Please design the block that holds a screw's nut to the underside of a slide. It passes on up to 950 N, either way along the screw. Three per machine make 600 a year.

The datum is the screw's axis at the nut's flange face. The nut has a body of 28 mm, 40 mm long, and a flange with M5 clearance holes on a 38 mm circle, at 45° to the vertical.

Above, the slide has a channel 37 mm wide whose roof is 20 mm over the axis. The roof is 7.5 mm thick, with M4 clearance holes ±14 mm across, 22 and 34 mm behind the flange face. Lower down the block runs between guide blocks 38 mm apart, and the floor is 30 mm below the axis.

The nut must line up with the screw's bearings, or the screw will bind.

The nut has to sit square to its flange and at a fixed height under the roof. A block milled from 6061 bar gives both: the 28 mm seat is bored square to the flange face, 20 mm below the top.

The block is 40 mm high, with the bore in the middle, and 40 mm long, so it supports the nut's whole body. It is 36.94 mm wide. That leaves 0.06 mm in the channel, which keeps the nut from turning askew, and about 0.5 mm to the guide blocks on each side. The thinnest wall beside the bore is 4.5 mm.

The thrust acts 20 mm below the roof, so 950 N pries with 19 N m. In the worse direction the screws nearer the flange face take about 480 N each, which M4 holds easily.

The top threads are 8 mm deep and lie outside the bore's crown. They start well behind the 12 mm deep M5 threads of the flange, so the two sets never meet.

The model, in build123d:

```python
"""Nut housing. The origin is the screw's axis at the flange face; y points up to the roof and z along the screw, out of the block.
So DOWN leads into the block from the flange face, and FRONT leads down from its top."""

import math
from collections import namedtuple
from build123d import *

DOWN = (0, 0, -1)
FRONT = (0, -1, 0)
HANGS = (Align.CENTER, Align.CENTER, Align.MAX)
PITCH = {3: 0.5, 4: 0.7, 5: 0.8, 6: 1, 16: 1.5, 25: 1.5}
DRILL_POINT = 0.3  # a 118 degree point, in diameters
LEAD_IN = 0.5
REAM_STOCK = 0.2
Holes = namedtuple("Holes", "kind d points way depth through head sink run", defaults=(True, 0, 0, None))


def tapped(size, points, way, depth, through=False):
    return Holes("tapped", size, points, way, depth, through)


def bored(d, points, way, depth, through=False):
    return Holes("bored", d, points, way, depth, through, d + 2 * LEAD_IN)


def both(half, middle=0):
    return middle - half, middle + half


def grid(xs, ys, zs):
    """All points with these coordinates; each is a number or several."""
    xs, ys, zs = (v if isinstance(v, (list, tuple)) else [v] for v in (xs, ys, zs))
    return [(x, y, z) for z in zs for y in ys for x in xs]


def polar(radius, angle, centre=(0, 0)):
    return centre[0] + radius * math.cos(math.radians(angle)), centre[1] + radius * math.sin(math.radians(angle))


def bolt_circle(d, z, centre=(0, 0)):
    return [(*polar(d / 2, a, centre), z) for a in (45, 135, 225, 315)]


SCREW_Z = 34
CHANNEL_W = 37
CHANNEL_TOP = 54
NUT_D = 28
NUT_PCD = 38
NUT_HOUSING_L, NUT_HOUSING_W, NUT_HOUSING_H = 40, CHANNEL_W - 0.06, 2 * (CHANNEL_TOP - SCREW_Z)
NUT_HOUSING_TAPS = tapped(4, grid(both(14), NUT_HOUSING_H / 2, (-22, -34)), FRONT, 8)
NUT_TAPS = tapped(5, bolt_circle(NUT_PCD, 0), DOWN, 12)
NUT_SEAT = bored(NUT_D, [(0, 0, 0)], DOWN, NUT_HOUSING_L, True)


def mouths(*rows, out=0):
    """A place at each hole's mouth, or so far out of it, with z pointing out of the hole."""
    return [Plane(Vector(p) - Vector(h.way) * out, z_dir=-Vector(h.way)).location for h in rows for p in h.points]


def pilot(h):
    """Diameter and depth of the hole that is drilled before the tap or reamer."""
    return (h.d - PITCH[h.d], h.depth + 1.6 * PITCH[h.d]) if h.kind == "tapped" else (round(h.d - REAM_STOCK, 1), h.depth + 0.6)


def slot_outlines(h):
    run = Vector(h.run)
    with BuildSketch(*[Plane(p, run, h.way) for p in h.points]) as outlines:
        SlotCenterToCenter(run.length, h.d)
    return outlines.sketch


def cut_holes(*rows):
    """Cuts rows of holes, with their counterbores, countersinks and lead-ins, in the part being built."""
    for h in rows:
        if h.kind == "slotted":
            extrude(slot_outlines(h), h.depth, mode=Mode.SUBTRACT)
            continue
        with Locations(*mouths(h)):
            Cylinder(h.d / 2, h.depth, align=HANGS, mode=Mode.SUBTRACT)
            if h.kind in ("tapped", "reamed") and not h.through:
                Cylinder(pilot(h)[0] / 2, pilot(h)[1], align=HANGS, mode=Mode.SUBTRACT)
            if h.kind == "pin seat":
                with Locations((0, 0, -h.depth)):
                    Cone(0, h.d / 2, DRILL_POINT * h.d, align=HANGS, mode=Mode.SUBTRACT)
            if h.sink:
                Cylinder(h.head / 2, h.sink, align=HANGS, mode=Mode.SUBTRACT)
            elif h.head:
                Cone(h.d / 2, h.head / 2, (h.head - h.d) / 2, align=HANGS, mode=Mode.SUBTRACT)


with BuildPart() as housing:
    with BuildSketch():
        RectangleRounded(NUT_HOUSING_W, NUT_HOUSING_H, 1)
    extrude(amount=-NUT_HOUSING_L)
    cut_holes(NUT_SEAT, NUT_TAPS, NUT_HOUSING_TAPS)

result = housing.part
```
